When a vacuum interrupter opens under 20 kA, the arc must be kept moving over its contacts, and this is the upper, fixed one of the pair. It is joined to a copper stem, 32 mm across with a spigot 12 mm wide and 2 high, and faces a moving contact of 50 mm diameter that opens by 11 mm and has four slots 2.5 mm wide; each starts 13 mm from the centre and runs square to that radius out to the rim, anticlockwise as seen on its face, and the arms of both contacts must lie over each other. A shield of 68 mm bore surrounds them, the open gap must stand 75 kV impulse, the contacts close with 1,900 N for 10,000 operations, and 9,000 are needed a year.

The arc is driven by the current's own field, so the current has to be led sideways. Four slots, cut right through, divide the disc into arms. On this face they run clockwise, so that they lie over the opposing slots when the two faces meet. Current then runs out along one arm and back along the other, and the arc is pushed round. On a flat back the stem would spoil part of this: it reaches 16 mm from the centre, so it would bridge the first 9 mm of each slot's 21 mm, and current could pass straight into the arms behind the slots. The back therefore has a boss 22 mm across and 1 mm high, and the stem touches the disc only there, inside the slots. The ring of the face over the boss, from 16 to 22 mm across, can carry the 1,900 N alone, at 11 MPa, which is little for this metal. The back's rim is rounded to 1 mm, as it stands only 9 mm from the shield.

Copper-chromium is the material because it conducts well, resists the arc and is slow to weld shut. The disc is turned, 50 mm across, 6 thick over the boss and 5 in the arms, and then slotted.

A recess 1 mm deep and 16 mm wide keeps the middle from touching. The arc therefore starts farther out, nearer the arms that drive it. The face's rim is rounded to 2.5 mm, because a sharp edge would concentrate the field across the open gap. The slots, cut afterwards, would leave such edges again, so these are rounded to 0.5 mm all round each slot before the disc is brazed. The boss stays 0.8 mm clear of the slots to leave room for this. The moving contact's stem, 31 mm across, bridges its slots in the same way, and their edges are sharp too; its designer is asked for the same boss and rounding.

At the back, a 12.1 mm recess centres the disc on the stem's spigot for brazing.

CAD program (FreeCAD, mm):

```python
"""Fixed contact, drawn face up; in the interrupter it faces down. Of the other hand: face to face the petals cover each other, so the current runs out along one and back along the other."""

import math

import FreeCAD as App
import Part
from FreeCAD import Vector

CONTACT_D, CONTACT_T = 50, 6
CONTACT_SLOT_X, CONTACT_SLOT_W = 13, 2.5
SPIGOT_D, SPIGOT_H = 12, 2  # centres a contact on its stem
BOSS_D, BOSS_H = 22, 1  # the stem touches the back only here, inside the slots
SLOT_EDGE_R = 0.5  # keeps sharp edges out of the open gap


def contact_section():
    recess = (SPIGOT_D + 0.1) / 2
    r = CONTACT_D / 2
    back, front = 1, 2.5  # rim radii
    s = math.sqrt(0.5)
    low = BOSS_H - CONTACT_T  # back of the arms
    lower = Part.makePolygon([
        Vector(r - front, 0, 0), Vector(8, 0, 0), Vector(7, 0, -1), Vector(0, 0, -1),
        Vector(0, 0, SPIGOT_H - CONTACT_T), Vector(recess, 0, SPIGOT_H - CONTACT_T),
        Vector(recess, 0, -CONTACT_T), Vector(BOSS_D / 2, 0, -CONTACT_T),
        Vector(BOSS_D / 2, 0, low), Vector(r - back, 0, low),
    ])
    back_arc = Part.Arc(
        Vector(r - back, 0, low),
        Vector(r - back + back * s, 0, low + back - back * s),
        Vector(r, 0, low + back),
    ).toShape()
    rim = Part.makeLine(Vector(r, 0, low + back), Vector(r, 0, -front))
    front_arc = Part.Arc(
        Vector(r, 0, -front),
        Vector(r - front + front * s, 0, -front + front * s),
        Vector(r - front, 0, 0),
    ).toShape()
    return Part.Face(Part.Wire(lower.Edges + [back_arc, rim, front_arc]))


def contact_slot():
    """One slot, round at its inner end and open at the rim."""
    w = CONTACT_SLOT_W / 2
    x0, x1 = CONTACT_SLOT_X - w, CONTACT_SLOT_X + w
    z = -CONTACT_T - 1
    end = Part.Arc(Vector(x0, w, z), Vector(CONTACT_SLOT_X, 0, z), Vector(x1, w, z)).toShape()
    sides = Part.makePolygon([Vector(x1, w, z), Vector(x1, 30, z), Vector(x0, 30, z), Vector(x0, w, z)])
    return Part.Face(Part.Wire([end] + sides.Edges)).extrude(Vector(0, 0, CONTACT_T + 2))


def round_slots(body):
    """A slot's edges run smoothly into one another, so a fillet put on its inner end goes all round it."""
    ends = [Part.Vertex(CONTACT_SLOT_X * x, CONTACT_SLOT_X * y, 0) for x, y in ((1, 0), (0, 1), (-1, 0), (0, -1))]
    edges = [min(body.Edges, key=lambda edge: edge.distToShape(end)[0]) for end in ends]
    return body.makeFillet(SLOT_EDGE_R, edges)


def make_contact():
    """Of the moving one's hand, until it is mirrored; its face is z = 0, and four slots drive the arc round."""
    section = contact_section()
    section.rotate(Vector(0, 0, 0), Vector(0, 0, 1), 57)  # the seam of the rim falls in a slot
    body = section.revolve(Vector(0, 0, 0), Vector(0, 0, 1), 360)
    slot = contact_slot()
    slots = [slot.rotated(Vector(0, 0, 0), Vector(0, 0, 1), angle) for angle in (0, 90, 180, 270)]
    return round_slots(body.cut(slots))


result = make_contact().mirror(Vector(0, 0, 0), Vector(0, 1, 0))
Part.show(result)
```
